Two sensor cords leave a plate on a robot's wrist. This part holds them there, so that a tug does not reach the sensors.

- Datum: a flat machined face on the plate, with two M4 threads 20 mm apart and 7.5 mm deep, one above the other.
- Cords: round, polyurethane jacket, 4.3 mm across. They lie on the flat side by side, 5.5 mm between centres, midway between the threads and square to the line through them.
- Room on the flat: 13 mm along the cords, 45 mm across them, 10 mm high.
- The cords curve away on both sides, and must not be cut or chafed.
- The cords are unplugged and the part removed when the plate leaves the robot.
- Coolant splash, dust.
- 800 are needed each year.

At 800 a year a small bar of 6061-T6, milled in two set-ups, tumbled and anodised, needs no mould and does not rust.

It measures 12 x 32 x 6 mm with 2 mm corner radii. Two round-bottomed grooves, 4 mm wide and 4 deep, take the cords. A 4.3 mm jacket is squeezed by 0.3 mm when the clamp seats on the flat. The metal sets the squeeze, so overtightening cannot crush a cord.

Each cord has its own groove, with a 1.5 mm rib between them, and 2 mm of metal stays above. A 6 mm ball cutter eases the four groove mouths, so a bending jacket meets no sharp edge. Tumbling takes off the burrs.

Countersunk M4 x 12 screws lie flush at 20 mm centres, outside the grooves. They reach 6 mm into the 7.5 mm threads. Two screws undone free both cords.

The part in OpenSCAD (millimetres):

```openscad
// Cord clamp.

$fn = 96;
eps = 0.01;

CORD_PITCH = 5.5;
CLAMP_W = 12;
CLAMP_L = 32;
CLAMP_T = 6;
CLAMP_R = 2;
CLAMP_SCREW_PITCH = 20;
GROOVE_D = 4;
FLARE_D = 6;
FLARE_OUT = 1.8;
M4_CLEAR = 4.5;
M4_SINK_D = 9;

CLAMP_SCREWS = [for (side = [-1, 1]) [0, side * CLAMP_SCREW_PITCH / 2]];
GROOVES = [CORD_PITCH / 2, -CORD_PITCH / 2];
FLARES = [for (side = [-1, 1], y = GROOVES) [side * (CLAMP_W / 2 + FLARE_OUT), y]];

module from_above(points, z) {
    for (p = points)
        translate([p[0], p[1], z])
            children();
}

module blank() {
    linear_extrude(CLAMP_T)
        offset(r = CLAMP_R)
            square([CLAMP_W - 2 * CLAMP_R, CLAMP_L - 2 * CLAMP_R], center = true);
}

module groove() {
    rotate([90, 0, 90])
        linear_extrude(2 * CLAMP_W, center = true)
            hull()
                for (side = [-1, 1])
                    translate([0, side * GROOVE_D / 2])
                        circle(d = GROOVE_D);
}

// A round post with a domed top
module flare() {
    rotate_extrude()
        intersection() {
            translate([0, -CLAMP_T])
                square([FLARE_D / 2, CLAMP_T + FLARE_D / 2]);
            hull() {
                circle(d = FLARE_D);
                translate([0, -CLAMP_T])
                    circle(d = FLARE_D);
            }
        }
}

// Countersunk at 90 degrees, with the head's face at z = 0
module screw_hole() {
    rotate_extrude()
        polygon([
            [0, -CLAMP_T - eps],
            [M4_CLEAR / 2, -CLAMP_T - eps],
            [M4_CLEAR / 2, -(M4_SINK_D - M4_CLEAR) / 2],
            [M4_SINK_D / 2 + eps, eps],
            [0, eps]
        ]);
}

difference() {
    blank();
    for (y = GROOVES)
        translate([0, y, 0])
            groove();
    from_above(FLARES, GROOVE_D / 2)  // the grooves' mouths are eased for the jackets
        flare();
    from_above(CLAMP_SCREWS, CLAMP_T)
        screw_hole();
}
```
